- Upper link of a palletizing robot. Datum: elbow centre, on the arm's middle plane.
- Elbow: a 184 mm wide arm head stands between two 32020 bearings, whose seats start 112 mm from the middle plane. Inside each, a seal sits in a 140 mm bore. Outside each, a seal ring needs a 170 mm recess and eight M6 on a 186 mm circle.
- Wrist pivot: 1,290 mm forward, 50 mm down. A 60 mm shaft; clamped faces 170 mm apart.
- Tail pin: 520 mm back, 45 mm to the near side. It holds the push link's 70 mm wide eye on a pin with 70 and 55 mm seats. A cap on the near side needs six M8 on an 86 mm circle.
- The lower arm folds up onto two 100 x 130 mm pads: 400 mm forward, 3 up, and 259 back, 60 up, tilted 26° and 24° toward the elbow. Each needs two M8, 80 mm apart across the arm.
- Three cables and a hose run inside. A clamp under the roof, 160 mm forward and 204 up, holds them with two M6, 74 mm apart. A clip with one M5, 52 mm above the wrist pivot, holds two of the cables. The third and the hose leave through a plate with four M4 on the near side, 1,092 mm forward and 19 down.
- Load: 270 kg at the wrist; at peak, 15 kN m about the elbow and 68 kN at the tail.
- Dust. 100 a year.

Three pivots, two stops and a cable way in one stiff link call for a casting. Ductile iron, sand-cast round one large core and a small one in the wrist's bore, suits 100 a year.

Ahead of the elbow the arm is a closed box, 166 mm wide with 10 mm walls. At 160 mm depth its section modulus is about 290,000 mm³, so even the whole 15 kN m gives only some 52 MPa. From the elbow to the tail it is open below, because the lower arm has to fold into it. There it widens to about 300 mm and rises to a hump, which also gives the cables room to bend.

The elbow's lugs are 53 mm thick and take bearing, seal and ring. The wrist's two 60 mm lands are bored in one pass and cast clear between, so they stay in line.

A wedge and a bridge, cast in, back the two stop pads. The bridge is 100 mm wide and 35 thick, and spans some 240 mm between sides too thin to clamp it. At 15 kN m the lower arm presses its pad with 72 kN, 208 mm from the elbow, which bends the bridge at some 155 MPa. A bridge 20 mm thick would bend at about 470 MPa, and the iron yields at 320. Windows in the sides give access to the cables.

CAD program (CadQuery, mm):

```python
"""Forearm."""

import math
import cadquery as cq


class Hub(tuple):
    """A circle that an outline wraps. Its other rows are corners: (x, z, radius)."""


class Holes:
    """A pattern of tapped holes in a face."""

    def __init__(self, spots, d, depth, through=True):
        self.spots = spots
        self.d = d
        self.depth = depth
        self.through = through


def polar(r, angle):
    return r * math.cos(math.radians(angle)), r * math.sin(math.radians(angle))


def circle(r, count, first=0):
    return [polar(r, first + 360 * k / count) for k in range(count)]


def corners(x, y):
    return [(x, y), (-x, y), (-x, -y), (x, -y)]


def across(x, y, z, way=1):
    """A place whose z axis lies along the pivots, toward +y or -y."""
    return cq.Location(cq.Plane((x, y, z), (1, 0, 0), (0, way, 0)))


def level(x, y, z, way=1):
    """A place whose z axis points up or down."""
    return cq.Location(cq.Plane((x, y, z), (1, 0, 0), (0, 0, way)))


CRANK_LENGTH = 520
TIP_X, TIP_Z = -1290, -50           # the wrist pivot on the forearm
SIDES = NEAR, FAR = -1, 1
WIDE_NIP = 0.07
LEAD = 1                            # lead-in chamfer of a bore
PITCH = {3: 0.5, 4: 0.7, 5: 0.8, 6: 1, 8: 1.25, 10: 1.5, 12: 1.75, 16: 2, 20: 2.5, 24: 3}
CLAMP = (32, 92, 26)
CLAMP_SPOTS = [(0, -37), (0, 37)]
BLIND_CLAMP_TAPS = Holes(CLAMP_SPOTS, 6, 10, through=False)
UPPER_EYE_Y = -45
FORK_GAP = 39
FORK_PAD = 37
FORK_NEAR = 59
FORK_FAR = 57
FORK_BORE = 70
FORK_FAR_BORE = 55
FORK_PAD_D = 66
FORK_TAPS = Holes(circle(43, 6), 8, FORK_NEAR - FORK_GAP)
FOREARM_FRONT = [Hub((CRANK_LENGTH, 0, 79)), (-55, 273, 720), Hub((TIP_X, -60, 73)), (-800, -56, 3000), (-450, 7, 2000), (-114, 85, 12)]
FOREARM_OUTLINE = [*FOREARM_FRONT, Hub((0, 0, 119)), (205, -5, 150)]
FOREARM_OPEN = [*FOREARM_FRONT, (-118, -260, 20), (590, -260, 20)]
FOREARM_PLAN = [(-1400, -83, 20), (-300, -83, 150), (-115, -147, 40), (215, -147, 300), (450, -101, 200), (640, -101, 20), (640, 12, 20), (450, 12, 60), (225, 147, 60), (-115, 147, 40), (-300, 83, 150), (-1400, 83, 20)]
FOREARM_ROOF = (147, 130, 31)  # the hump's slopes: from this half width and height, so many degrees inward
FOREARM_WALL, FOREARM_EDGE = 10, 6
FOREARM_WINDOWS = [[Hub((-475, 112, 33)), Hub((-337, 142, 33))], [Hub((-1135, -28, 34)), Hub((-938, 14, 34))]]
STOP_PAD, STOP_PAD_SPOTS = (100, 130, 20), [(0, -40), (0, 40)]
STOP_PAD_SEATS = [cq.Location((-400, 0, 3), (0, 1, 0), -26), cq.Location((259, 0, 60), (0, 1, 0), 24)]
STOP_PAD_TAPS = Holes(STOP_PAD_SPOTS, 8, 13, through=False)
WEDGE_DEPTH, BRIDGE = 30, 35        # the bridge's thickness bears 72 kN on its pad
ROOF_CLAMP_AT, TIP_CLIP_Z = (-160, 0, 204), 52
CLIP_TAP = Holes([(0, 0)], 5, 10, through=False)
LUG_IN, LUG_OUT, LUG_BOSS = 97, 150, 212
ELBOW_SEAT = [(170, 5), (150 - WIDE_NIP, 38), (140, LUG_OUT - LUG_IN)]
ELBOW_TAPS = Holes(circle(93, 8), 6, 14, through=False)
TIP_BOSS, TIP_HALF = 96, 85
TIP_BORE = [(60, 45)]  # two lands, bored in one pass
WINDOW_PLATE_AT = (-1092, -19)
WINDOW_SLOPE = 12
WINDOW_SPOTS = [(-76, 30), (-76, -30), (74, 41), (74, -41)]
WINDOW_TAPS = Holes(WINDOW_SPOTS, 4, FOREARM_WALL)


def outline(base, rows, inset=0):
    """A closed wire on a workplane from corners and hubs, counter-clockwise, joined by tangents."""
    radii = [row[2] if isinstance(row, Hub) else 0 for row in rows]
    ways = []
    for k, a in enumerate(rows):
        b, rise = rows[(k + 1) % len(rows)], radii[k] - radii[(k + 1) % len(rows)]
        ways.append(math.atan2(b[1] - a[1], b[0] - a[0]) + math.asin(rise / math.dist(a[:2], b[:2])))
    arcs = []
    for k, row in enumerate(rows):
        turn, centre, r = (ways[k] - ways[k - 1]) % math.tau, cq.Vector(row[0], row[1]), row[2]
        if not isinstance(row, Hub):
            turn -= math.tau * (turn > math.pi)
            r = max(r, inset + 3) if turn > 0 else -max(r, 3 - inset)
        normals = [cq.Vector(math.sin(a), -math.cos(a)) for a in (ways[k - 1] + turn * f for f in (0, 0.5, 1))]
        if not isinstance(row, Hub):
            centre = centre - normals[1] * (r / math.cos(turn / 2))
        points = [centre + n * (r - inset) for n in normals]
        arcs.append([(p.x, p.y) for p in points])
    wire = base.moveTo(*arcs[-1][2])
    for start, middle, end in arcs:
        wire = wire.lineTo(*start).threePointArc(middle, end)
    return wire.close()


def slab(rows, half, inset, draft):
    """A side outline, drafted both ways from the middle."""
    near, far = [outline(cq.Workplane("XZ"), rows, inset).extrude(way * half, taper=draft) for way in (1, -1)]
    return near.union(far)


def prism(rows, y0, y1):
    return outline(cq.Workplane("XZ", origin=(0, y0, 0)), rows).extrude(y0 - y1)


def drum(place, d, height):
    """A round boss standing on a place."""
    return cq.Workplane(cq.Plane(place)).circle(d / 2).extrude(height)


def block(x0, x1, y0, y1, z0, z1, place=cq.Location((0, 0, 0))):
    corner = cq.Plane(place * cq.Location((x0, y0, z0)))
    return cq.Workplane(corner).box(x1 - x0, y1 - y0, z1 - z0, centered=False)


def spun(points):
    """A half section (r, z) revolved about z."""
    return cq.Workplane("XZ").polyline(points).close().revolve(360, (0, 0, 0), (0, 1, 0)).val()


def bore(place, steps):
    """A stepped bore (diameter, down to depth) into a face, with its lead-in."""
    points, top = [(0, 0), (steps[0][0] / 2 + LEAD, 0)], LEAD
    for d, depth in steps:
        points += [(d / 2, -top), (d / 2, -depth)]
        top = depth
    return spun([*points, (0, -top)]).moved(place)


def drill(place, holes):
    """A pattern of holes into a face. A blind thread is drilled three pitches deeper."""
    r, depth = holes.d / 2, holes.depth + 0.5 * holes.through
    points = [(0, 0), (r, 0), (r, -depth)]
    if not holes.through:
        pitch = PITCH[holes.d]
        points += [(r - pitch / 2, -depth), (r - pitch / 2, -depth - 3 * pitch)]
    hole = spun([*points, (0, points[-1][1])])
    return cq.Compound.makeCompound([hole.moved(place * cq.Location((x, y, 0))) for x, y in holes.spots])


FLIP = cq.Location((0, 0, 0), (1, 0, 0), 180)


def clamp_boss(place, depth):
    """The cast seat under a cable clamp."""
    return block(-CLAMP[0] / 2, CLAMP[0] / 2, -CLAMP[1] / 2, CLAMP[1] / 2, -depth, 0, place)


def fork_face(y):
    return across(CRANK_LENGTH, y - FORK_NEAR, 0, NEAR)


def fork_slot(x, y):
    """The room for a push link's eye, with a pad on the far lug for its spacer."""
    slot = block(x, CRANK_LENGTH + 130, y - FORK_GAP, y + FORK_GAP, -140, 160)
    return slot.cut(drum(across(CRANK_LENGTH, y + FORK_PAD, 0), FORK_PAD_D, 5))


ROOF_CLAMP, TIP_CLIP = level(*ROOF_CLAMP_AT, -1), cq.Location((TIP_X, 0, TIP_Z + TIP_CLIP_Z))
WINDOW_FACE = across(WINDOW_PLATE_AT[0], FOREARM_PLAN[0][1], WINDOW_PLATE_AT[1], NEAR) * cq.Location((0, 0, 0), (0, 0, 1), WINDOW_SLOPE)


def is_hump_edge(edge):
    middle = edge.positionAt(0.5)
    return (middle.z < 289 and abs(middle.x) < 600) or (200 < middle.z < 260 and edge.Length() > 500)


def forearm_shell(rows, inset):
    """Side outline, plan and the hump's two slopes, cut to what they share."""
    half, height, slope = FOREARM_ROOF
    shell = outline(cq.Workplane("XY", origin=(0, 0, -300)), FOREARM_PLAN, inset).extrude(590)
    for side in SIDES:
        normal = cq.Vector(0, side * math.cos(math.radians(slope)), math.sin(math.radians(slope)))
        origin = cq.Vector(0, side * half, height) - normal * inset
        above = cq.Workplane(cq.Plane(origin, (1, 0, 0), normal)).box(4000, 1000, 1000, centered=(True, True, False))
        shell = shell.cut(above)
    shell = (
        shell.faces().filter(lambda f: 0.1 < f.normalAt().z < 0.9)
        .edges().filter(is_hump_edge)
        .fillet(12 - inset / 2)
    )
    return shell.intersect(slab(rows, 160, inset, 1))


def rim_edges(body):
    """The edges between a link's drafted rim and its side faces."""
    rim = [e for f in body.faces().vals() if 0.01 < abs(f.normalAt().y) < 0.03 for e in f.Edges()]
    return body.newObject([e for e in rim if sum(e.isSame(other) for other in rim) == 1])


def forearm_body():
    body = rim_edges(forearm_shell(FOREARM_OUTLINE, 0)).fillet(FOREARM_EDGE)
    wedge = prism([(x, z + WEDGE_DEPTH / 2, 3) for x, z in corners(STOP_PAD[0] / 2 + 4, WEDGE_DEPTH / 2)], -70, 70)
    body = body.union(wedge.val().moved(STOP_PAD_SEATS[0]))
    for side in SIDES:
        body = body.union(drum(across(0, side * 140, 0, side), LUG_BOSS + 4, LUG_OUT - 140))
        body = body.union(drum(across(TIP_X, side * 76, TIP_Z, side), TIP_BOSS, TIP_HALF - 76))
    return body.union(drum(across(CRANK_LENGTH, -94, 0, NEAR), 144, FORK_NEAR - UPPER_EYE_Y - 94))


def forearm_room():
    """The hollow, open below from the elbow to the tail, with the windows and the cable way at the tip."""
    room = (
        forearm_shell(FOREARM_OPEN, FOREARM_WALL)
        .union(block(-130, 0, -LUG_IN, LUG_IN, -200, 110))
        .union(block(-130, -90, -133, 133, -200, -15))
        .union(drum(level(-150, 0, 30), 110, 70))
    )
    for side in SIDES:
        room = room.cut(drum(across(0, side * LUG_IN, 0, side), LUG_BOSS, 60))
    room = room.cut(drum(across(CRANK_LENGTH, -110, 0), 146, 130))
    room = room.union(fork_slot(CRANK_LENGTH - 100, UPPER_EYE_Y))
    for rows in FOREARM_WINDOWS:
        room = room.union(prism(rows, -100, 100))
    return (
        room.union(block(TIP_X - 90, TIP_X + 70, -36, 36, TIP_Z - 10, TIP_Z + 110))
        .cut(drum(across(TIP_X, -90, TIP_Z), TIP_BOSS, 180))
        .cut(block(-10, 10, -50, 50, -10, 0, TIP_CLIP))
        .cut(block(-STOP_PAD[0] / 2, STOP_PAD[0] / 2, -LUG_OUT, LUG_OUT, 0, BRIDGE, STOP_PAD_SEATS[1]))
        .cut(clamp_boss(ROOF_CLAMP, 40))
    )


def tip_relief():
    return drum(across(TIP_X, TIP_BORE[0][1] - TIP_HALF, TIP_Z), TIP_BORE[0][0] + 6, 2 * (TIP_HALF - TIP_BORE[0][1]))


arm = forearm_body().cut(forearm_room()).cut(tip_relief())
for side in SIDES:
    arm = (
        arm.cut(bore(across(0, side * LUG_OUT, 0, side), ELBOW_SEAT))
        .cut(drill(across(0, side * LUG_OUT, 0, side), ELBOW_TAPS))
        .cut(bore(across(TIP_X, side * TIP_HALF, TIP_Z, side), TIP_BORE))
    )
arm = (
    arm.cut(bore(fork_face(UPPER_EYE_Y), [(FORK_BORE, FORK_NEAR - FORK_GAP + 1)]))
    .cut(bore(across(CRANK_LENGTH, UPPER_EYE_Y + FORK_PAD, 0, NEAR), [(FORK_FAR_BORE, FORK_FAR - FORK_PAD + 1)]))
    .cut(drill(fork_face(UPPER_EYE_Y), FORK_TAPS))
    .cut(drill(WINDOW_FACE, WINDOW_TAPS))
)
for seat in STOP_PAD_SEATS:
    arm = arm.cut(drill(seat * FLIP, STOP_PAD_TAPS))
arm = arm.cut(drill(ROOF_CLAMP, BLIND_CLAMP_TAPS)).cut(drill(TIP_CLIP, CLIP_TAP))

result = arm
```
